- Two handles of a hand tool hinge on this piece. They swing 40° on each squeeze and must stay free after assembly.
- The stack, measured from its outer face on the head side: handle A 0 to 1.8 mm, handle B 2 to 3.8, open space to 12.4, handle A 12.4 to 14.2, handle B 14.4 to 16.2.
- Holes: 6 mm in the first three walls, 5 mm in the last.
- A loose spacer with a 6.2 mm bore, 8 mm long, sits in the open space.
- Load: up to 1,630 N across the axis, passed from handle A to handle B.
- It must never come loose, and owners don't take it apart.
- Needed: 200,000 a year, fitted by hand in a jig.

A permanent hinge that must not bind calls for a shoulder rivet. The 5.85 mm shank runs 14.55 mm from the head to a shoulder that lands on the inner face of the last wall. A 5 mm tail passes through that wall and is upset to 7.4 mm. The setting force therefore clamps only the last wall, and 0.15 mm of end play remains under the head.

The head is 8.4 mm across and 1.3 mm high, with a rounded rim.

About half the load crosses each pair of walls. At the thinner tail that is 815 N / 19.6 mm² = 42 MPa, low enough for soft steel. I cold-head it from 23MnB4 wire, blacken it and leave it unhardened, because the tail has to be upset cold.

The part in CadQuery (millimetres):

```python
"""Pivot rivet."""

import cadquery as cq

BLADE_T = 8
TANG_BOTTOM = -BLADE_T / 2
BOSS_TOP = 6
SHEET = 1.8
EAR_PLAY, EYE_PLAY = 0.2, 0.3  # between neighbouring walls of the two handles; on each side of the blade end that a handle holds between its walls
NOSE_GAP = BOSS_TOP - TANG_BOTTOM + 2 * EYE_PLAY  # between the two walls of one handle
STAGGER = (SHEET + EAR_PLAY) / 2  # each handle's middle lies this far off the middle of the stack, so that the walls interleave
NOSE_TOP = STAGGER + NOSE_GAP / 2 + SHEET
PIN_HOLE, PIN_PLAY = 6, 0.15
TAIL_STEP = 1  # a tail is this much thinner than the shank's hole; the shank's shoulder keeps the setting force off the other walls
PIVOT_HEAD_D = 8.4
RIVET_HEAD_H = 1.3
RIVET_HEAD_R = 0.5
SET_LIP, SET_H = 1.2, 1.2  # the upset end
TAIL_D = PIN_HOLE - TAIL_STEP
PIVOT_RIVET = (PIVOT_HEAD_D, 2 * NOSE_TOP - SHEET + PIN_PLAY)


def rivet(head_d, shoulder_l):
    """A shoulder rivet as set; the head's bearing face is at z = 0."""
    return (
        cq.Workplane("XY")
        .circle(head_d / 2)
        .extrude(RIVET_HEAD_H)
        .faces("<Z")
        .workplane()
        .circle((PIN_HOLE - PIN_PLAY) / 2)
        .extrude(shoulder_l)
        .faces("<Z")
        .workplane()
        .circle(TAIL_D / 2)
        .extrude(SHEET)
        .faces("<Z")
        .workplane()
        .circle(TAIL_D / 2 + SET_LIP)
        .extrude(SET_H)
        .faces("<Z or >Z")
        .edges()
        .fillet(RIVET_HEAD_R)
    )


result = rivet(*PIVOT_RIVET)
```
